Two of these upright plates, one on each side, hold the flight camera of a small quadcopter and let its owner tilt it from 0 to 40°. Taking the plate's middle at floor level as datum, x forward and y up, the 3 mm floor has a slot 10.1 x 2.1 mm at x 0; the 2 mm ceiling, its underside at 30 mm, has slots 5.4 x 2.1 mm at x ±10.4; and 5 mm round standoffs, whose length varies by 0.05 mm, stand in the plate's own plane at x ±20.9. The camera has an M2 pivot screw near mid height and a second M2 screw 6 mm below it or 9 mm behind it, it must not rattle, and nothing may stand out of floor or ceiling; 20,000 plates a year.

Floor and ceiling already have slots, so the plate can be trapped between them without screws. I rout it from 2 mm carbon sheet, which leaves 0.1 mm of play in the slots.

One long tab goes down and two short ones go up, ending level with the outer faces. The shoulders are 30.04 mm high, so the ceiling pinches them by 0.04 mm. Standoff scatter can cancel that, so plates and standoffs must be gauged together. Holes of 1.6 mm at the tab roots remove the cutter's radius, which would otherwise keep the shoulders from seating.

At 36 mm long, the plate clears each standoff by 0.4 mm. The main pivot is 14.3 mm up. Curved 2.2 mm slots around it give 48° of tilt with the second screw below and 44° with it behind. A second pivot sits 7 mm further forward, for tilts from 13°. The scalloped ends still leave 2 mm beside the rear slot.

The part in CadQuery (millimetres):

```python
"""Camera plate."""

import math

import cadquery as cq

TOP_T = 2
BOTTOM_T = 3
CAMERA_T = 2
CORNER_R = 0.8  # inside corners, for a 1.5 mm cutter
M2_HOLE = 2.2
LEAD_IN = 0.3  # chamfer at the corners of the tabs' tips, through the full thickness
POST_L = 30
CAMERA_L = 36
CAMERA_NIP = 0.04  # the top plate's screws pinch the shoulders by this much, so that the camera can't rattle
CAMERA_H = POST_L + CAMERA_NIP  # over the shoulders
TOP_TAB_L, TOP_TAB_PITCH, BOTTOM_TAB_L = 5.3, 20.8, 10
TAB_ROOT_D = 2 * CORNER_R  # takes the cutter's radius out of the tabs' roots, so that the shoulders seat
SCALLOP_R, SCALLOP_DEPTH = 17, 3.8
TOP_TAB_GAP = TOP_TAB_PITCH - TOP_TAB_L
CAMERA_NOTCH = ((TOP_TAB_GAP / 2, 29, 6), (6.6, 19.2, 3), (0, 22.7, 8), (-TOP_TAB_GAP / 2, 23.1, 4))
FOOT_NOTCH_X, FOOT_NOTCH_W, FOOT_NOTCH_H, FOOT_NOTCH_R = 12.5, 5.2, 3, 2
CAMERA_WINDOW = ((-5.4, 2.3), (5.6, 2.3), (4.2, 6.1), (-5.4, 4.2))
PIVOT_X, PIVOT_Y = (-2.1, 4.9), 14.3  # M2 pivots of a 28 mm camera
TILT_SLOTS = ((0, 6, 105, 142), (0, 9, 138, 224), (0, 6, 269, 318), (1, 6, 283, 318))  # pivot, radius, from and to angle
SIDES = (1, -1)
TAB_ROOTS = [(side * x, y) for side in SIDES for x, y in ((BOTTOM_TAB_L / 2, 0), ((TOP_TAB_PITCH + TOP_TAB_L) / 2, CAMERA_H))]


def rounded(corners):
    """A face through corners (x, y, radius)."""
    points = [corner[:2] for corner in corners]
    face = cq.Sketch().polygon([*points, points[0]])
    for x, y, radius in corners:
        if radius:
            face.reset().vertices(cq.selectors.NearestToPointSelector((x, y, 0))).fillet(radius)
    return face.reset()


def window(points):
    return rounded([(x, y, CORNER_R) for x, y in points])


def camera_plate_outline():
    end, foot, top = CAMERA_L / 2, BOTTOM_TAB_L / 2, POST_L + TOP_T
    inner, outer = TOP_TAB_GAP / 2, TOP_TAB_GAP / 2 + TOP_TAB_L
    near, far = FOOT_NOTCH_X - FOOT_NOTCH_W / 2, FOOT_NOTCH_X + FOOT_NOTCH_W / 2
    front = [(foot, -BOTTOM_T, 0), (foot, 0, 0), (near, 0, CORNER_R), (near, FOOT_NOTCH_H, FOOT_NOTCH_R),
             (far, FOOT_NOTCH_H, FOOT_NOTCH_R), (far, 0, CORNER_R), (end, 0, CORNER_R), (end, CAMERA_H, CORNER_R),
             (outer, CAMERA_H, 0), (outer, top, 0), (inner, top, 0)]
    rear = [(-x, y, radius) for x, y, radius in reversed(front)]
    return rounded([*front, *CAMERA_NOTCH, *rear])


def tilt_slot(pivot, radius, start, stop):
    """A slot for an M2 screw, along an arc around the pivot."""

    def at(r, angle, along=0):
        c, s = math.cos(math.radians(angle)), math.sin(math.radians(angle))
        return (PIVOT_X[pivot] + r * c - along * s, PIVOT_Y + r * s + along * c)

    half, middle = M2_HOLE / 2, (start + stop) / 2
    return (
        cq.Workplane("XY")
        .moveTo(*at(radius + half, start))
        .threePointArc(at(radius + half, middle), at(radius + half, stop))
        .threePointArc(at(radius, stop, half), at(radius - half, stop))
        .threePointArc(at(radius - half, middle), at(radius - half, start))
        .threePointArc(at(radius, start, -half), at(radius + half, start))
        .close()
        .extrude(CAMERA_T)
    )


plate = cq.Workplane("XY").placeSketch(camera_plate_outline()).extrude(CAMERA_T)
plate = plate.edges("|Z").edges(">Y or <Y").chamfer(LEAD_IN)
plate = (
    plate
    .pushPoints([(side * (CAMERA_L / 2 + SCALLOP_R - SCALLOP_DEPTH), POST_L / 2) for side in SIDES])
    .circle(SCALLOP_R)
    .cutBlind(CAMERA_T)
)
plate = plate.cut(cq.Workplane("XY").placeSketch(window(CAMERA_WINDOW)).extrude(CAMERA_T))
for slot in TILT_SLOTS:
    plate = plate.cut(tilt_slot(*slot))
plate = (
    plate
    .pushPoints(TAB_ROOTS)
    .circle(TAB_ROOT_D / 2)
    .cutBlind(CAMERA_T)
    .pushPoints([(x, PIVOT_Y) for x in PIVOT_X])
    .circle(M2_HOLE / 2)
    .cutBlind(CAMERA_T)
)

result = plate
```
